The left wall of a circuit breaker's steel frame ties the front mechanism plate to the insulating base behind and carries one end of two shafts. Measure x inward from its outer face, y back from its front face, z up from the lower terminals.

- Front plates bolt on at y 0: M6 at x 13.5, z 90, 120 and 297.
- The base bolts on at y 128: M6 at x 11.5, z 145 and 303.
- A rail hangs under the top, z 315: M6 at x 14.5, y 15.
- Bushes: 17 mm outside at y 41, z 257; 10 mm at y 47.5, z 199.
- A buffer's pin, 11 mm shank, is welded in at y 11, z 272. Each opening gives it about 1.3 J.
- A switch stands on top at x 15.5, y 66, with M4 screws 29.5 either side and a 6 mm rod passing down.
- A cable loom is tied to the upper edge at y 58.
- A hand must reach in from the side.
- 4,000 a year, plus as many right walls that could share tooling.

Bolts come from the front, the back and above, so the wall needs flanges on all those edges. A drawn tray gives them in one piece, with closed corners that keep the frame square. DC01 draws well, and 2.5 mm is enough once the rim is formed.

The rim is 21 mm deep all round, with a 2.5 mm inner bend radius and plan corners of 8 to 12 mm, so the metal flows without tearing. The lower rear corner is cut off at a slant, because the base ends above it.

The 34 × 120 mm hand opening has its edge plunged inward to 5.5 mm. That stiffens the web and leaves no raw edge toward the hand.

The buffer's hole lies 11 mm behind the front face, where the web is well supported. But a plain 14 mm shoulder on the pin would reach 1 mm onto the front bend there and ride up it by 0.2 mm, so the pin's designer is asked for a 1 mm chamfer on the shoulder's edge toward the web. That leaves a seat 12 mm across round the 11 mm hole, and it ends at y 5, where the bend begins. Holes are pierced after drawing and the bush seats reamed, so drawing doesn't shift the shafts. The die can form the right wall too if both open the same way; only the piercing differs.

The model, in CadQuery:

```python
"""Left side plate."""

import cadquery as cq

SIDES = (-1, 1)
BUSH_D = 10
CLEAR = {2.5: 2.9, 3: 3.4, 4: 4.5, 5: 5.5, 6: 6.6, 8: 9}
HALF_WIDTH, FRAME_DEPTH, FOOT_Z, FRAME_TOP = 122.5, 128, 30, 315
SIDE_T, FLANGE, SIDE_CORNER, FOOT_DEPTH = 2.5, 21, 8, 50
LEFT_WEB = -HALF_WIDTH  # both side plates come from one die and are open to the right
WINDOW_AT, WINDOW_SIZE, WINDOW_R, WINDOW_LIP = (86, 204.5), (34, 120), 5, 5.5
SIDE_HOLES, SIDE_HOLE_D = [(17, 292), (11, 198), (11, 139)], 11
PLATE_BOLT_XS, PLATE_BOLT_ZS, STRIP_BOLT_Z = (-109, 111), (297, 120), 90
FOOT_HOLE = (111, 56)
BASE_BOTTOM = 127
UPRIGHT_X = 111
BASE_BOLT_ZS = (303, 145)
TIE_EYE_Y = 58
RAIL_BOLTS = [(-108, 15), (111, 21)]
RAIL_TOP = FRAME_TOP - SIDE_T
SHAFT_AT = (41, 257)
SHAFT_BUSH_D = 17
STOP_ARM_X = 107
BUFFER_AT = (11, 272)
TRIP_BAR_AT = (47.5, 199)
AUX_AT = (-STOP_ARM_X, 66, FRAME_TOP)
AUX_SCREW_Y = 29.5


def rounds(workplane, diameter, *points):
    """Bores through one thickness, from a workplane along its normal."""
    return workplane.pushPoints(points).circle(diameter / 2).extrude(SIDE_T)


SIDE_RIM = [(0, FOOT_Z), (FOOT_DEPTH, FOOT_Z), (FRAME_DEPTH, BASE_BOTTOM), (FRAME_DEPTH, FRAME_TOP), (0, FRAME_TOP)]
SWITCH_ROD_HOLE = (AUX_AT[0] - LEFT_WEB, AUX_AT[1])
SWITCH_FOOT_HOLES = [(SWITCH_ROD_HOLE[0], AUX_AT[1] + s * AUX_SCREW_Y) for s in SIDES]


def side_tray(inset, depth):
    """All that lies within a side plate's outer face or, one thickness in, its inner face."""
    rim = cq.Workplane("YZ", origin=(inset, 0, 0)).polyline(SIDE_RIM).close()
    if inset:
        rim = rim.offset2D(-inset)
    lower_corners = cq.selectors.BoxSelector((-1, FOOT_DEPTH - 10, FOOT_Z - 1), (depth + 1, FRAME_DEPTH + 1, BASE_BOTTOM + 3))
    window = (
        cq.Workplane("YZ")
        .center(*WINDOW_AT)
        .rect(*[size + 2 * inset for size in WINDOW_SIZE])
        .extrude(depth)
        .edges("|X")
        .fillet(WINDOW_R + inset)
    )
    (y, z), (width, height) = WINDOW_AT, WINDOW_SIZE
    window_rim = cq.selectors.BoxSelector(
        (inset - 1, y - width / 2 - 5, z - height / 2 - 5),
        (inset + 1, y + width / 2 + 5, z + height / 2 + 5),
    )
    return (
        rim.extrude(depth - inset)
        .edges("|X and (<Y or >Z)")
        .fillet(SIDE_CORNER - inset)
        .edges("|X")
        .edges(lower_corners)
        .fillet(12 - inset)
        .faces("<X")
        .edges()
        .fillet(2 * SIDE_T - inset)
        .cut(window)
        .faces("<X")
        .edges(window_rim)
        .fillet(2 + SIDE_T - inset)
    )


# Bolt holes in the front, rear and top flange
fronts = [(x - LEFT_WEB, z) for x, z in [(-FOOT_HOLE[0], FOOT_HOLE[1]), *[(PLATE_BOLT_XS[0], z) for z in (*PLATE_BOLT_ZS, STRIP_BOLT_Z)]]]
rears = [(-UPRIGHT_X - LEFT_WEB, z) for z in BASE_BOLT_ZS]
tops = [(RAIL_BOLTS[0][0] - LEFT_WEB, RAIL_BOLTS[0][1])]

web = cq.Workplane("YZ")
front = cq.Workplane("XZ", origin=(0, SIDE_T, 0))
rear = cq.Workplane("XZ", origin=(0, FRAME_DEPTH, 0))
top = cq.Workplane("XY", origin=(0, 0, RAIL_TOP))

# A pressed tray, its outer face on x = 0, with a plunged hand window
plate = side_tray(0, FLANGE).cut(side_tray(SIDE_T, FLANGE))
plate = plate.cut(
    cq.Workplane("YZ", origin=(WINDOW_LIP, 0, 0))
    .center(*WINDOW_AT)
    .rect(*[size + 4 * SIDE_T for size in WINDOW_SIZE])
    .extrude(FLANGE)
)
plate = (
    plate.cut(rounds(web, SIDE_HOLE_D, *SIDE_HOLES, BUFFER_AT))
    .cut(rounds(web, SHAFT_BUSH_D, SHAFT_AT))
    .cut(rounds(web, BUSH_D, TRIP_BAR_AT))
    .cut(rounds(front, CLEAR[6], *fronts))
    .cut(rounds(rear, CLEAR[6], *rears))
    .cut(rounds(top, CLEAR[6], *tops, SWITCH_ROD_HOLE))
    .cut(rounds(top, 4, *SWITCH_FOOT_HOLES))
)

# a cable tie goes round the bend between the two slots
tie_wall_slot = (
    cq.Workplane("YZ")
    .center(TIE_EYE_Y, FRAME_TOP - 6)
    .rect(8, 3)
    .extrude(1.2 * SIDE_T)
    .edges("|X")
    .fillet(1)
)
tie_flange_slot = (
    cq.Workplane("XY", origin=(0, 0, FRAME_TOP))
    .center(6, TIE_EYE_Y)
    .rect(3, 8)
    .extrude(-1.2 * SIDE_T)
    .edges("|Z")
    .fillet(1)
)

result = plate.cut(tie_wall_slot).cut(tie_flange_slot)
```
